- Carries a twin roller under a rubber track's upper run, and moves up or down to tension the track.
- Datum: the roller axle in its normal position.
- Axle: 20.06 diameter, held at its middle, across the track.
- Two upright M10 rods, 28 ahead of and 28 behind the axle, with nuts 8.4 high above and below the post. The shelf they stand on is 60 below the axle.
- A square guide tube, 29 inside, reaches from 45 to 96 below the axle.
- Travel: 25 up, 8 down.
- The track's guide lugs pass on both sides, 24 apart.
- Belt load: 1.0 kN down.
- Mud and water. 800 needed yearly.

With guide lugs 24 apart, 20 mm plate is about as thick as the post can be; it leaves 2 mm a side. I cut it by laser from S355, ream the axle's hole and drill the two rod holes edgewise. At 11 diameter they leave 4.5 on each face, ample for 0.5 kN a rod.

The shoulders are 20 deep and lie 15 to 35 below the axle. At the lowest setting they stop 2 mm above the guide, just as the lower nuts meet those on the shelf. The stem reaches 107 down, so 37 of it is still in the guide at the top of the travel.

The stem is 27 wide, with 1 mm of play a side along the track. Across the track the gap is 4.5, so there the clamped nuts hold the post upright and the guide only catches it.

The model, in build123d:

```python
"""Roller post. Clamped between nuts on two jack rods, and set 25 up or 8 down to tension the track; the roller's axle is the origin."""

import math
from build123d import *

ARM_T = 20
ROLLER_BEARING = (15, 35, 15.9)  # 3202
ROLLER_HUB = (ROLLER_BEARING, 20, 12, 58, 46)
JACK_SPAN = 56
POST_SHOULDER = 15
POST_NECK = 17
POST_FOOT = 20
POST_STEM = (27, 107)
CLEAR = {3: 3.4, 4: 4.5, 5: 5.5, 6: 6.6, 8: 9, 10: 11, 12: 13.5}
HANGING = (Align.CENTER, Align.CENTER, Align.MAX)


def frame(origin, z_dir=(0, 0, 1), x_dir=None):
    return Plane(origin=origin, x_dir=x_dir, z_dir=z_dir).location


def path(corners, closed=False):
    """A wire through (point, size) pairs; a corner is rounded to a positive size and chamfered by a negative one."""
    runs = []
    for k, (point, size) in enumerate(corners):
        here = Vector(point)
        if not size:
            runs.append((here, None, here))
            continue
        back, ahead = ((Vector(corners[i % len(corners)][0]) - here).normalized() for i in (k - 1, k + 1))
        half = math.radians(back.get_angle(ahead)) / 2
        reach = size / math.tan(half) if size > 0 else -size
        crown = here + (back + ahead).normalized() * (size / math.sin(half) - size)
        runs.append((here + back * reach, crown if size > 0 else None, here + ahead * reach))
    edges = []
    for k, (start, crown, end) in enumerate(runs):
        if crown is not None:
            edges.append(Edge.make_three_point_arc(start, crown, end))
        elif (end - start).length > 1e-6:
            edges.append(Edge.make_line(start, end))
        following = runs[(k + 1) % len(runs)][0]
        if (closed or k + 1 < len(runs)) and (following - end).length > 1e-6:
            edges.append(Edge.make_line(end, following))
    return Wire(edges)


def outline(points):
    """A face that looks up, through corners (x, y) or (x, y, size)."""
    face = Face(path([(p[:2], p[2] if len(p) > 2 else 0) for p in points], closed=True))
    return face if face.normal_at().Z > 0 else -face


def drill(diameter, depth):
    """A hole down from each current location."""
    Cylinder(diameter / 2, depth, align=HANGING, mode=Mode.SUBTRACT)


reach = JACK_SPAN / 2 + 12
half = [(POST_STEM[0] / 2, -POST_STEM[1], -2), (POST_STEM[0] / 2, -POST_SHOULDER - POST_FOOT, 1.5), (reach, -POST_SHOULDER - POST_FOOT, 2), (reach, -POST_SHOULDER, 2), (POST_NECK, -POST_SHOULDER, 1.5), (POST_NECK, POST_NECK, POST_NECK)]
with BuildPart() as post:
    extrude(outline(half + [(-x, y, size) for x, y, size in reversed(half)]), ARM_T)
    with Locations((0, 0, ARM_T)):
        drill(ROLLER_HUB[1], ARM_T)
    with Locations(*[frame((side * JACK_SPAN / 2, -POST_SHOULDER, ARM_T / 2), (0, 1, 0)) for side in (1, -1)]):
        drill(CLEAR[10], POST_FOOT)

result = post.part
```
